This is the lower of two plates, 50 mm apart, that form a crop-spraying drone's centre frame. Positions are (x, y) in mm from its centre.
- Six arm clamps, every 60° from +x: M4 bolts 25 either side of the arm's line, at radius 100 and 162 on the x axis, 170 and 232 elsewhere; a 5 mm pin on the line at the inner radius.
- Leg sockets at (±158, ±170): four M5 each, on a 22 square.
- Wall tabs, 12 x 1: (±176.5, ±110) along y, (±55, ±233.5) along x.
- M4 units: (±48, 137/193), (131, ±37), (±12, ±216).
- Battery tray below: M4 at (±80, -122/92).
- Circuit board: six M3 on a 136 circle, from 30°.
- Cable grommets, 30 mm: (-125, 108), (148, 72), (135, -75), (0, 105).

Each arm lifts 190 N at radius 1,000. Fold joints start at 304. Wet with spray; 120 yearly.

The plate works as the lower skin of a sandwich. An arm's thrust at the inner bolts is 190 N x 900 mm = 171 N m; over 52 mm between the two skins' middles, that pulls 3.3 kN. A 60 mm strip of 2 mm sheet, less two bolt holes and the pin hole, has 92 mm², so about 36 MPa. Aluminium 6061-T6 yields at 275 MPa, over seven times as much, and anodising protects it from spray.

Everything is flat, so it is cut by laser. The outline is an octagon, 372 x 486 mm, whose cut corners stand square to the diagonal arms, 259 mm from the centre. That leaves 27 mm beyond their outer bolts.

Bolt holes have clearance. The six pin holes have none, because they locate the arms; they are drilled in a jig. Board and tray get holes for self-clinching parts, 4.2 and 5.4 mm, so nobody has to hold a nut. These parts decide the alloy: in stainless steel they need sheet below about 125 HB, or they don't bite and can fall out. 6061-T6 has about 95 HB; the stronger 7075-T6, with about 150 HB, is too hard. The tabs' slots are 12.8 x 2 mm.

CAD program (CadQuery, mm):

```python
"""Bottom plate."""

import math
import cadquery as cq

ARMS = range(6)
ARM_STEP = 60
ARM_Z = 810
BODY_X, BODY_Y, BODY_CORNER = 186, 243, 259
PLATE_T = 2  # aluminium 6061-T6: 7075-T6 is too hard for the self-clinching parts
DECK_GAP = 50
FLOOR_Z = ARM_Z - DECK_GAP / 2 - PLATE_T
WALL_INSET = 9
WALL_T = 1
TAB_W, END_TAB_Y, SIDE_TAB_X = 12, 110, 55
CLAMP_L = 74
CLAMP_T = 12
CLAMP_BOLT_Y = 25
CLAMP_END_R, CLAMP_CORNER_R = 94, 164  # where the clamps begin
ROOT_PIN_D = 5
CLINCH = {3: (4.2, 6.3, 1.5), 4: (5.4, 7.9, 2)}  # self-clinching nuts: hole, across, high
CLINCH_D = CLINCH[3][0]  # the standoffs' too
COVER_WAY, BATTERY_WAY, PUMP_WAY, CONTROLLER_WAY, WAY_D = (-125, 108), (148, 72), (135, -75), (0, 105), 30  # grommeted cable ways
FLOOR_WAYS = [COVER_WAY, BATTERY_WAY, PUMP_WAY, CONTROLLER_WAY]
BOARD_SCREW_PCD = 136
CONTROLLER_AT, CONTROLLER_SCREWS = (0, 165), [(x, y) for x in (-48, 48) for y in (-28, 28)]
CONTACTOR_AT = (131, 0)
CONTACTOR_SCREWS = [(0, -37), (0, 37)]
LEG_X = 158
SKID_Y = 447
LEG_SPLAY = 20
FOAM_D = 44
SKID_Z = FOAM_D / 2
SOCKET_SCREW = 11
SPLAY = math.radians(LEG_SPLAY)
LEG_TOP_Y = SKID_Y - (FLOOR_Z - SKID_Z) * math.tan(SPLAY)
MANIFOLD_Y = 216
FITTING_SCREWS = [(-12, 0), (12, 0)]
TRAY_Y = -15
TRAY_SCREWS = [(x, TRAY_Y + y) for x in (-80, 80) for y in (-107, 107)]
CLEAR = {2.5: 2.9, 3: 3.4, 4: 4.5, 5: 5.5, 6: 6.6, 8: 9}
SIDES = (1, -1)


def polar(r, angle):
    return r * math.cos(math.radians(angle)), r * math.sin(math.radians(angle))


def circle_of(pcd, count, first=0):
    return [polar(pcd / 2, first + 360 * i / count) for i in range(count)]


def shifted(origin, places):
    return [(origin[0] + x, origin[1] + y) for x, y in places]


def on_arm(k, r, y=0):
    c, s = polar(1, ARM_STEP * k)
    return r * c - y * s, r * s + y * c


def octagon(inset):
    x, y, corner = BODY_X - inset, BODY_Y - inset, BODY_CORNER - inset
    c, s = polar(1, ARM_STEP)
    quarter = [(x, (corner - x * c) / s), ((corner - y * s) / c, y)]
    half = quarter + [(-u, v) for u, v in quarter[::-1]]
    return half + [(-u, -v) for u, v in half]


CLAMPS = [(k, CLAMP_CORNER_R if k % 3 else CLAMP_END_R) for k in ARMS]
CLAMP_BOLTS_ALONG = (CLAMP_T / 2, CLAMP_L - CLAMP_T / 2)
CLAMP_BOLTS = [on_arm(k, r + along, s * CLAMP_BOLT_Y) for k, r in CLAMPS for along in CLAMP_BOLTS_ALONG for s in SIDES]
ROOT_PINS = [on_arm(k, r + CLAMP_BOLTS_ALONG[0]) for k, r in CLAMPS]
BOARD_SCREWS = circle_of(BOARD_SCREW_PCD, 6, 30)
MANIFOLD_SCREWS = [p for s in SIDES for p in shifted((0, s * MANIFOLD_Y), FITTING_SCREWS)]
CORNERS = [(sx, sy) for sy in SIDES for sx in SIDES]
SOCKET_SCREWS = [(sx * LEG_X + u * SOCKET_SCREW, sy * LEG_TOP_Y + v * SOCKET_SCREW) for sx, sy in CORNERS for u, v in CORNERS]


def frame_plate():
    """What both plates have: the outline, the clamps' bolt holes, and the slots for the walls' tabs."""
    middle = WALL_INSET + WALL_T / 2
    plate = cq.Workplane("XY").polyline(octagon(0)).close().extrude(PLATE_T).edges("|Z").fillet(14)
    end_slots = (
        cq.Workplane("XY")
        .rarray(2 * (BODY_X - middle), 2 * END_TAB_Y, 2, 2)
        .rect(2, TAB_W + 0.8)
        .extrude(PLATE_T)
    )
    side_slots = (
        cq.Workplane("XY")
        .rarray(2 * SIDE_TAB_X, 2 * (BODY_Y - middle), 2, 2)
        .rect(TAB_W + 0.8, 2)
        .extrude(PLATE_T)
    )
    return punched(plate.cut(end_slots).cut(side_slots), (CLEAR[4], CLAMP_BOLTS))


def punched(plate, *groups):
    """A plate less round holes, given as (diameter, places)."""
    for d, places in groups:
        plate = plate.faces(">Z").workplane(origin=(0, 0, PLATE_T)).pushPoints(places).hole(d)
    return plate


result = punched(
    frame_plate(),
    (CLEAR[5], SOCKET_SCREWS),
    (WAY_D, FLOOR_WAYS),
    (CLINCH_D, BOARD_SCREWS),
    (CLEAR[4], shifted(CONTROLLER_AT, CONTROLLER_SCREWS) + shifted(CONTACTOR_AT, CONTACTOR_SCREWS) + MANIFOLD_SCREWS),
    (CLINCH[4][0], TRAY_SCREWS),
    (ROOT_PIN_D, ROOT_PINS),
)
```
